When our carrier's deck rises, a gap opens at each end that fingers could enter. A fixed skirt on the deck closes its upper part, and a sliding blade closes the rest. You're designing the skirt. Zero is the centre of the deck's end face.

The face has M4 threads at x = ±70 and ±200, at height zero. The deck cover's underside is 15 mm up, and its edge stands 3 mm out from the face. Skirt and edge should be flush. Side skirts stand at x = ±273.5.

The blade hangs outside on two spools with 8 mm necks and 16 mm collars, at x = ±244. It hangs with its top edge at -28 and the necks at -76.5, and it must rise 42 mm.

With the deck down, steering and cables fill everything within ±228 up to -45. From there to ±260 it's free down to -100. Two a robot, 300 a year.

A plain skirt deep enough to guide the blade would run into the steering. So the middle is only a shallow strip, from +14.5 down to -36. That clears the steering by 9 mm and still laps the hanging blade by 8.

Only the spools need more depth. At each end a 24 mm wide leg goes down to -90 in the free channel. Each leg has an upright slot, 8.5 wide and 51 long, which gives the 8 mm neck its 42 mm of rise and 1 mm to spare.

I use 3 mm sheet, because that brings the outer face flush with the cover's edge and leaves no ledge to catch or shear anything. It also takes countersunk M4 screws, whose heads stay out of the blade's way. The width is 545, 1 mm inside the side skirts. It is laser-cut S235, powder-coated.

The model, in build123d:

```python
"""End skirt."""

from functools import cache
from build123d import *

HEIGHT = 350
STROKE = 100
DECK_TOP = HEIGHT + STROKE
PAD_T = 2
COVER_T = 3
RAIL = 30
COVER_Z = DECK_TOP - PAD_T - COVER_T
RAIL_Z = COVER_Z - RAIL / 2
SKIRT_X = 273.5
END_SKIRT_T = 3
END_SCREWS = (-200, -70, 70, 200)
BLADE_H = 56
BLADE_TRAVEL = 42
BLADE_LAP = 8
SPOOL_X = 244
SPOOL_NECK = 8
SPOOL_RISE = 7.5
SKIRT_LEG = 24
BLADE_TOP = COVER_Z - 1 - BLADE_TRAVEL
CLEAR = {3: 3.4, 4: 4.5, 5: 5.5, 6: 6.6, 8: 9, 10: 11, 12: 13.5}


def both_sides(half):
    """A closed outline from its right half."""
    return [*half, *((-x, y) for x, y in reversed(half) if x)]


def level(z):
    return Plane.XY.offset(z)


def outline(points, radius=0, plane=Plane.XY):
    """A polygon with rounded corners: one radius, or one for each corner."""
    radii = radius if isinstance(radius, (list, tuple)) else [radius] * len(points)
    with BuildSketch(plane, mode=Mode.PRIVATE) as s:
        with BuildLine():
            Polyline(*points, close=True)
        make_face()
        for p, r in zip(points, radii):
            if r:
                fillet(s.vertices().sort_by_distance((*p, 0))[0], r)
    return s.sketch


def plate(points, thickness, radius=0, plane=Plane.XY, mode=Mode.ADD):
    extrude(outline(points, radius, plane), thickness, dir=plane.z_dir, mode=mode)


def slot(length, width, z0, z1, at=(0, 0), turn=0, plane=Plane.XY, mode=Mode.ADD):
    with BuildSketch(plane.offset(z0), mode=Mode.PRIVATE) as s:
        with Locations(*(at if isinstance(at, list) else [at])):
            SlotOverall(length, width, rotation=turn)
    extrude(s.sketch, z1 - z0, dir=plane.z_dir, mode=mode)


def countersunk(plane, points, d, depth):
    with Locations(*(plane * Pos(*p) for p in points)):
        CounterSinkHole(CLEAR[d] / 2, 1.12 * d, depth, 90)


SPOOL_SPOTS = [(i * SPOOL_X, BLADE_TOP - BLADE_H + SPOOL_RISE - RAIL_Z) for i in (-1, 1)]


@cache
def make_end_skirt():
    """A strip across the deck's end, with a slotted leg behind each end of the blade."""
    x, low, foot, length = SKIRT_X - 1, BLADE_TOP - BLADE_LAP, BLADE_TOP - BLADE_H - 6, BLADE_TRAVEL + 1 + SPOOL_NECK
    inner, outer = SPOOL_X - SKIRT_LEG / 2, SPOOL_X + SKIRT_LEG / 2
    half = [(inner, low), (inner, foot), (outer, foot), (outer, low), (x, low), (x, COVER_Z - 0.5)]
    with BuildPart() as p:
        plate(both_sides([(u, z - RAIL_Z) for u, z in half]), END_SKIRT_T, 2)
        slot(length, SPOOL_NECK + 0.5, 0, END_SKIRT_T, [(u, z + (length - SPOOL_NECK) / 2) for u, z in SPOOL_SPOTS], 90, mode=Mode.SUBTRACT)
        countersunk(level(END_SKIRT_T), [(u, 0) for u in END_SCREWS], 4, END_SKIRT_T)
    return p.part


result = make_end_skirt()
```
